A folding table is propped by two flat steel bars joined at a knee. Design the piece between them that keeps the knee locked.

Datum: the knee rivet's axis, 6 mm; X runs along the locked leg bar, toward the leg, and Z from the table bar to the leg bar. Both bars are 16 mm wide and 3 mm thick, with 5.2 mm between their faces. The table bar runs the other way, 8.7 degrees off straight, and has a 4.2 mm hole at X -16.8, Y -2.6. Its tail, just as wide, runs on 26 mm past the knee. A steel stop bears on the leg bar's edge at Y -8, between X 16 and 28; keep clear of it.

The catch should draw the knee on from just short of straight and hold it there if the table is knocked from below. A thumb push of 15 N at most must free it. The stop takes the table's load, not the catch. Outdoors; 50,000 a year.

The gap needs a spacer anyway, so I make spacer and spring one moulding. Acetal suits it: springy, slippery on steel, and indifferent to rain. Sun makes plain acetal brittle, so it must be a black, UV-stabilised grade.

The hub is 5 mm high and 12 mm across, which leaves 0.1 mm at each face. A 4 mm peg in the table bar's hole stops the catch from turning.

A finger 3 mm thick runs beside the leg bar, on the side away from the stop. Near its tip is a ramp 1.8 mm high with its crest at Y 12.5. The bar's edge passes the crest about 3 degrees short of straight, and from there the slope pushes it on toward the stop.

The finger bends 1.7 mm over about 28 mm: strain 1.5 x 3 x 1.7 / 28² = 1 %, which acetal can repeat. It has 2 mm of room beneath. Its load passes to the hub round two inner corners at the finger's root, at X -8, Y 7.5 and at X -8, Y 0. Sharp corners can double the strain there, so the first has a radius of 2 mm and the second 1 mm, as the slot beside the hub is only 2 mm wide. I expect 5 to 10 N to free the knee; samples must show it.

The model, in CadQuery:

```python
"""Knee catch. The spacer between the bars. X lies along the locked leg stay, whose edge the ramp on the spring finger presses toward the stop."""

from math import acos, cos, hypot, sin
import cadquery as cq

NYLON_D = 12
NYLON_BORE = 6.4
LINK_Z = 424
BAR_T = 3
RIM_LINE = 17
LUG_H = 18
STAY_L, STAY_AT = 72, (81, 12)  # each bar; its pivot along and down the rim
HUB_H = 5  # between the bars
STAY_Z = LINK_Z - LUG_H - STAY_AT[0]  # its pivot on the leg lies level with the one on the hanging table, so that the bars hang plumb
STAY_OUT = RIM_LINE - STAY_AT[1]
STAY_LOCK = 2 * acos(hypot(LUG_H + STAY_AT[0], LINK_Z - STAY_Z + STAY_OUT) / 2 / STAY_L)  # past straight, table level
TAIL_R = 5
ROOT_R, SLOT_R = 2, 1  # the inner corners at the finger's root, beside the finger and at the slot's end; sharp, they could double the strain
FINGER_T, FINGER_ROOT, FINGER_TIP, FINGER_EDGES = 3, -8, 22, (7.5, 23)  # the catch's spring finger, along and beside the locked leg stay
RAMP_W, RAMP_CREST, RAMP_H = 3, 12.5, 1.8  # the knee passes its crest just short of straight, and the ramp draws it on over centre
PEG_D, PEG_AT, CATCH_END = 4, 17, -23  # a peg keys the catch to the table stay
PEG = (-PEG_AT * cos(STAY_LOCK), -PEG_AT * sin(STAY_LOCK))

near, far = FINGER_EDGES
catch = (
    cq.Workplane("XY", origin=(0, 0, HUB_H))
    .polyline([(CATCH_END, -near), (0, -near), (0, 0), (FINGER_ROOT, 0), (FINGER_ROOT, near), (FINGER_TIP, near), (FINGER_TIP, far), (CATCH_END, far)])
    .close()
    .extrude(-FINGER_T)
    .edges("|Z")
    .edges("<X")
    .fillet(TAIL_R)
    .edges(cq.NearestToPointSelector((FINGER_ROOT, near, HUB_H - FINGER_T / 2)))
    .fillet(ROOT_R)
    .edges(cq.NearestToPointSelector((FINGER_ROOT, 0, HUB_H - FINGER_T / 2)))
    .fillet(SLOT_R)
)
catch = (
    catch.copyWorkplane(cq.Workplane("XY"))
    .circle(NYLON_D / 2)
    .extrude(HUB_H)
    .moveTo(0, 0)
    .circle(NYLON_BORE / 2)
    .cutBlind(HUB_H)
    .pushPoints([PEG])
    .circle(PEG_D / 2 + 1)
    .extrude(HUB_H)
    .pushPoints([PEG])
    .circle(PEG_D / 2)
    .extrude(-BAR_T)
    .pushPoints([PEG])
    .circle(PEG_D / 4)
    .cutBlind(HUB_H)
)
ramp = (
    cq.Workplane("YZ", origin=(FINGER_TIP, 0, 0))
    .polyline([(near, HUB_H), (far, HUB_H), (RAMP_CREST, HUB_H + RAMP_H)])
    .close()
    .extrude(-RAMP_W)
)

result = catch.union(ramp)
```
